- Clamps a preloaded pair of ball bearings in a gripper's housing, so that a ball screw can't shift endways.
- Datum: the bearing's axis and front face.
- Bearing: outer ring 11 mm outside, 9 mm inside its face. It stands up to 0.2 mm proud of the housing.
- Two M2 threads in the housing, 8 mm either side of the axis.
- A lock nut, 7 mm across flats and 2 mm thick, turns with the screw in front of the inner ring.
- A cover lies 2.4 mm in front of the bearing; nothing may touch it.
- Screw thrust: 396 N peak toward this part. The ring must never lift.
- 600 a year.

Two M2 screws at 0.2 Nm give roughly 0.2 / (0.26 x 0.002) = 385 N each. Together that is 770 N against a thrust of 396 N, so the ring stays seated.

Since the bearing stands proud, the plate bridges a gap and bends. The weakest section runs through the bore: two strips 2.1 mm wide and 1.9 thick. There the moment is about 385 x (8 - 3.2) = 1,850 Nmm, or some 730 MPa. Mild steel would yield, so I take tempered 42CrMo4 sheet, laser-cut, countersunk and blackened.

The 9 mm bore leaves the ring 1 mm of bearing width and clears the lock nut's corners by almost 0.5 mm. The outline tapers from 13.2 mm at the middle to 3.3 mm radii round the screws. With sunk heads and 1.9 mm of thickness, 0.5 mm remains to the cover.

CAD program (FreeCAD, mm):

```python
"""Bearing retainer."""

import math
import FreeCAD as App
import Part
from FreeCAD import Vector

CLEAR = {1.6: 1.8, 2: 2.2, 3: 3.4}
SINK_D = {1.6: 3.5, 2: 4.4}  # countersinks for ISO 14581
RETAINER_T = 1.9
RETAINER_R = 6.6
RETAINER_BORE = 9
RETAINER_ARM = 8
RETAINER_END_R = 3.3


def bore(d, depth, lead=0):
    """A flat-bottomed hole down from the origin, with a lead-in."""
    hole = Part.makeCylinder(d / 2, depth, Vector(0, 0, -depth))
    if lead:
        hole = hole.fuse(Part.makeCone(d / 2, d / 2 + lead, lead, Vector(0, 0, -lead)))
    return hole


def countersunk(d, depth):
    return bore(CLEAR[d], depth, (SINK_D[d] - CLEAR[d]) / 2)


def both(size):
    return -size / 2, size / 2


def lozenge(r, end_r, arm):
    """A two-bolt flange's outline."""
    a = math.acos((r - end_r) / arm)
    waist, tip = (r * math.cos(a), r * math.sin(a)), (arm + end_r * math.cos(a), end_r * math.sin(a))
    edges = []
    for s in (1, -1):
        waist_start = Vector(-s * waist[0], s * waist[1], 0)
        waist_end = Vector(s * waist[0], s * waist[1], 0)
        tip_start = Vector(s * tip[0], s * tip[1], 0)
        tip_end = Vector(s * tip[0], -s * tip[1], 0)
        edges += [
            Part.Arc(waist_start, Vector(0, s * r, 0), waist_end).toShape(),
            Part.LineSegment(waist_end, tip_start).toShape(),
            Part.Arc(tip_start, Vector(s * (arm + end_r), 0, 0), tip_end).toShape(),
            Part.LineSegment(tip_end, Vector(s * waist[0], -s * waist[1], 0)).toShape(),
        ]
    return Part.Face(Part.Wire(edges))


retainer = lozenge(RETAINER_R, RETAINER_END_R, RETAINER_ARM).extrude(Vector(0, 0, RETAINER_T))
retainer = retainer.cut(Part.makeCylinder(RETAINER_BORE / 2, RETAINER_T + 2, Vector(0, 0, -1)))
for x in both(2 * RETAINER_ARM):
    retainer = retainer.cut(countersunk(2, RETAINER_T).translated(Vector(x, 0, RETAINER_T)))

result = retainer.removeSplitter()
Part.show(result)
```
